Cover the upper side of a survey drone's left inner wing, from the pod's side to a joint 462 mm out. The section is 9.6% thick, on a chord of 440 mm at the centre line and 361 mm at the joint, with the leading edge swept 21°. Ribs and lengthwise stringers support the skin in strips of at most 40 mm, or 60 mm along both edges, and a lower skin meets it at both edges. From the leading edge on the centre line, out and aft in mm, these need access from above: M3 screws at 427 and 448 out, both at 268 and at 472 aft; an M3 screw at 452, 450; and a lug 16 mm long and 2 mm thick that stands out at 80.5, 273. A probe with an 8 mm collar leaves the leading edge 177 out. Air load reaches 570 Pa, in sun and rain. 100 a year.

The skin has to hold a smooth section at low weight. Laminate would be stiffer, but it needs moulding and curing for every piece. Polycarbonate sheet forms over one simple mould in minutes, and shrugs off knocks.

At 0.75 mm it is thin, but the stringers keep the strips narrow. Under 570 Pa even a 60 mm strip bends with only about 2 MPa. The upper surface alone has no undercut, so it lifts straight off the mould. Behind three quarters of the chord it is flat.

All edges and openings are routed after forming: 7 mm holes over the five screws, a slot 21 x 4 mm for the lug, and a notch 9 mm wide for the probe. The root follows the pod's side with a 0.6 mm gap for sealant, and the outer edge stops 0.25 mm short of the joint. At the back the sheet runs 0.75 mm past the end of the chord and is trimmed square. Paint keeps the sun off the plastic.

The model, in build123d:

```python
"""Left centre top skin."""

import math
from build123d import *

PLY = 3
WING_APEX, INCIDENCE, ANHEDRAL, SWEEP = (0, -398, 194), 3, 2.7, 21
ROOT_CHORD, TIP_CHORD, TIP = 440, 200, 1401
THICKNESS, CAMBER = 0.096, 0.015  # section
SKIN = 0.75
JOINT, SEAM = 462, 0.25  # the outer wing comes off here
ROOT_GAP = 0.6  # a bead of sealant closes it against the pod and is left out
SPAR_AT = 0.35
SPAR_Z = 5
REAR_SPAR_BACK = 150
CENTRE_RIBS = (78, 188, 320)
LOCK_AT = 452
BALANCE_Y = -125
ANCHOR_T = 2
ANCHOR_LUG_R = 8
HINGE_AT = 0.75
LEFT_SINK, RIGHT_SINK, SENSOR_BAY = (141, 146, 76, 56), (-251, 302, 106, 58), (-125, 171, 74, 132)
PITOT_X = 177
PITOT_BOSS = 8
PITOT_SCREW = 20
POD_ROWS = [(-545, 81, 53, 215, 2), (-525, 80, 55, 215, 2), (-480, 75, 63, 217, 2.1), (-430, 69, 73, 221, 2.3),
            (-300, 62, 86, 232, 2.6), (-150, 62, 90, 234, 2.6), (0, 59, 99, 226, 2.6), (120, 51, 109, 212, 2.5),
            (220, 35, 122, 198, 2.3), (290, 24, 136, 188, 2), (330, 22, 140, 184, 2), (370, 22, 140, 184, 2)]
ROOT_BLEND = 0.15
BOOM_X = 438
BOOM_Z = 126
CLAMPS_Y = (-130, 73)
CLAMP_R = 13.5
CLAMP_L = 14
CLAMP_TOP = 14
CLAMP_SCREW_X = 10.5
BOOM_PLUG_Y, BOOM_PLUG, BOOM_PLUG_Z = -155, (10, 22), (124, 147, 161)


def sin(degrees):
    return math.sin(math.radians(degrees))


def cos(degrees):
    return math.cos(math.radians(degrees))


def tan(degrees):
    return math.tan(math.radians(degrees))


def steps(first, last, count):
    return [first + (last - first) * k / (count - 1) for k in range(count)]


def at(place, x=0, y=0, z=0):
    return (place * Pos(x, y, z)).position


def leading(x):
    return x * tan(SWEEP)


def chord(x):
    return ROOT_CHORD + (TIP_CHORD - ROOT_CHORD) * x / TIP


def along(x, share):
    return leading(x) + share * chord(x)


def sweep_at(share):
    return math.degrees(math.atan2(along(TIP, share) - along(0, share), TIP))


def aerofoil(u, side):
    """Height over chord: a four-digit thickness on a reflexed camber line, flat-sided behind the hinge."""
    if u > HINGE_AT:
        return aerofoil(HINGE_AT, side) * (1 - u) / (1 - HINGE_AT)
    half = 5 * THICKNESS * (0.2969 * math.sqrt(u) - 0.126 * u - 0.3516 * u**2 + 0.2843 * u**3 - 0.1036 * u**4)
    return CAMBER * 6.75 * u / HINGE_AT * (1 - u / HINGE_AT) ** 2 + side * half


def wing_inside(x, y, side):
    return chord(x) * aerofoil((y - leading(x)) / chord(x), side)


def wing_points(x, side, offset, last=1.0):
    """The upper (side 1) or lower (-1) line of the section at x, offset outward from the inside of the skin."""
    points = [Vector(x, leading(x) - offset, 0)]
    for angle in steps(0, 90, 25)[1:]:
        u = last * (1 - cos(angle))
        slope = (aerofoil(u, side) - aerofoil(u - 1e-5, side)) / 1e-5
        points.append(Vector(x, along(x, u), chord(x) * aerofoil(u, side)) + Vector(0, -slope, 1).normalized() * side * offset)
    return points


def curve(points):
    return Edge.make_spline(points, parameters=list(range(len(points))))


def lines(*points):
    return [Edge.make_line(a, b) for a, b in zip(points, points[1:])]


def trailing_edge(x, side):
    """The skin runs on past the ribs and is trimmed square; these edges lead from its outer face to the inside."""
    end = Vector(x, along(x, 1), 0)
    slope = math.degrees(math.atan(aerofoil(HINGE_AT, 1) / (1 - HINGE_AT)))
    top = end + Vector(0, sin(slope), side * cos(slope)) * SKIN
    return lines(top, end + Vector(0, SKIN, side * SKIN * (1 / cos(slope) - tan(slope))), end + Vector(0, SKIN, 0), end)


def skin_section(x, side):
    outer, inner = wing_points(x, side, SKIN), wing_points(x, side, 0)
    return Wire([curve(outer), *trailing_edge(x, side), curve(inner), *lines(inner[0], outer[0])])


def pod_row(y):
    """Half width, bottom, top and fullness at y, on curves that never overshoot the rows."""
    rates = [[(v - u) / (b[0] - a[0]) for u, v in zip(a[1:], b[1:])] for a, b in zip(POD_ROWS, POD_ROWS[1:])]
    slopes = [rates[0], *([2 * p * q / (p + q) if p * q > 0 else 0 for p, q in zip(a, b)] for a, b in zip(rates, rates[1:])), rates[-1]]
    k = max(i for i, row in enumerate(POD_ROWS[:-1]) if row[0] <= y)
    h = POD_ROWS[k + 1][0] - POD_ROWS[k][0]
    t = (y - POD_ROWS[k][0]) / h
    return [(1 + 2 * t) * (1 - t) ** 2 * a + t * (1 - t) ** 2 * h * p + t * t * (3 - 2 * t) * b + t * t * (t - 1) * h * q
            for a, b, p, q in zip(POD_ROWS[k][1:], POD_ROWS[k + 1][1:], slopes[k], slopes[k + 1])]


def root_blend(y, z):
    """How far the pod's side swells out to meet the wing."""
    ease = lambda t: sin(90 * min(max(t, 0), 1)) ** 2
    back = y - WING_APEX[1]
    reach = 30 + 14 * ease(back / 100) * ease((ROOT_CHORD - back) / 250)
    off = abs(z - WING_APEX[2] + back * tan(INCIDENCE))
    return 1 + ROOT_BLEND * ease((back + 50) / 110) * ease((ROOT_CHORD + 100 - back) / 140) * ease(1 - off / reach)


def pod_width(y, z, wall):
    half, bottom, top, n = pod_row(y)
    height = abs(z - (top + bottom) / 2) / ((top - bottom) / 2 - wall)
    return (half - wall) * (1 - height**n) ** (1 / n) * root_blend(y, z)


def on_spar(x, back=0, z=SPAR_Z):
    """z runs out along the spar."""
    return Plane((x, along(x, SPAR_AT) + back, z), x_dir=(0, 0, 1), z_dir=(cos(SPAR_SWEEP), sin(SPAR_SWEEP), 0)).location


def on_rear_spar(x):
    return on_spar(x, REAR_SPAR_BACK, 0)


SPAR_SWEEP = sweep_at(SPAR_AT)
APEX = Pos(*WING_APEX) * Rot(-INCIDENCE, 0, 0)
WING = APEX * Rot(0, ANHEDRAL, 0)
PITOT = Pos(PITOT_X, leading(PITOT_X), 0)
ANCHOR_X, ANCHOR_Y = CENTRE_RIBS[0] + (PLY + ANCHOR_T) / 2, BALANCE_Y - WING_APEX[1]
BOOMS = [Pos(BOOM_X, 0, BOOM_Z), Pos(-BOOM_X, 0, BOOM_Z)]
BOOM_IN_WING = WING.inverse() * BOOMS[0]


def root_line(side):
    """Where the skin meets the pod's side, in plan."""
    points = []
    for u in (0, 0.015, 0.04, 0.08, 0.14, *steps(0.22, 1, 11)):
        x = 60
        for _ in range(8):
            faces = [at(WING, x, along(x, u), chord(x) * aerofoil(u, side) + side * t) for t in (0, SKIN)]
            x += max(pod_width(p.Y, p.Z, 0) + ROOT_GAP - p.X for p in faces)
        points.append(Vector(x, along(x, u)))
    return [points[0] + (points[0] - points[1]).normalized() * 7, *points, points[-1] + (points[-1] - points[-2]).normalized() * 12]


def boom_spot(x, y, z):
    """A point given from the boom's axis, in the wing's plan."""
    point = at(BOOM_IN_WING, x, y, z)
    return point.X, point.Y


def centre_openings(side, hand):
    """The openings routed in a centre skin, all drawn on the left wing; hand is -1 for the right one."""
    with BuildSketch() as openings:
        if side > 0:
            for y in CLAMPS_Y:
                top = at(WING, BOOM_X, y - WING_APEX[1], wing_inside(BOOM_X, y - WING_APEX[1], 1)).Z - BOOM_Z
                with Locations([boom_spot(i * CLAMP_SCREW_X, y, top) for i in (1, -1)]):
                    Circle(3.5)
            with Locations(on_rear_spar(LOCK_AT).position):
                Circle(3.5)
            with Locations((ANCHOR_X, ANCHOR_Y)):
                SlotOverall(2 * ANCHOR_LUG_R + 5, ANCHOR_T + 2, rotation=90)
        else:
            with Locations([boom_spot(0, y, CLAMP_TOP + 3) for y in CLAMPS_Y]):
                RectangleRounded(2 * CLAMP_R + 3, CLAMP_L + 3, 2)
            with Locations(boom_spot(0, BOOM_PLUG_Y, BOOM_PLUG_Z[1] - BOOM_Z)):
                RectangleRounded(BOOM_PLUG[0] + 2, BOOM_PLUG[1] + 2, 2)
            for x, y, width, length in [LEFT_SINK] if hand > 0 else [RIGHT_SINK, SENSOR_BAY]:
                with Locations((abs(x), y)):
                    RectangleRounded(width + 1, length + 1, 4.5)
            if hand > 0:
                with Locations(PITOT * Pos(0, PITOT_SCREW, 0)):
                    Circle(2)
        if hand > 0:
            with Locations(PITOT * Pos(0, -2, 0)):
                RectangleRounded(PITOT_BOSS + 1, 12, 2)
    return openings.sketch


def root_offcut(side):
    points = root_line(side)
    with BuildSketch() as offcut:
        with BuildLine():
            Spline(*points)
            Polyline(points[-1], (10, points[-1].Y), (10, -10), (points[0].X, -10), points[0])
        make_face()
    return offcut.sketch


side = 1
hand = 1

with BuildPart() as skin:
    add(Solid.make_loft([skin_section(x, side) for x in (40, JOINT - SEAM)], ruled=True))
    extrude(root_offcut(side), 40, both=True, mode=Mode.SUBTRACT)
    extrude(centre_openings(side, hand), 40, both=True, mode=Mode.SUBTRACT)

result = skin.part
```
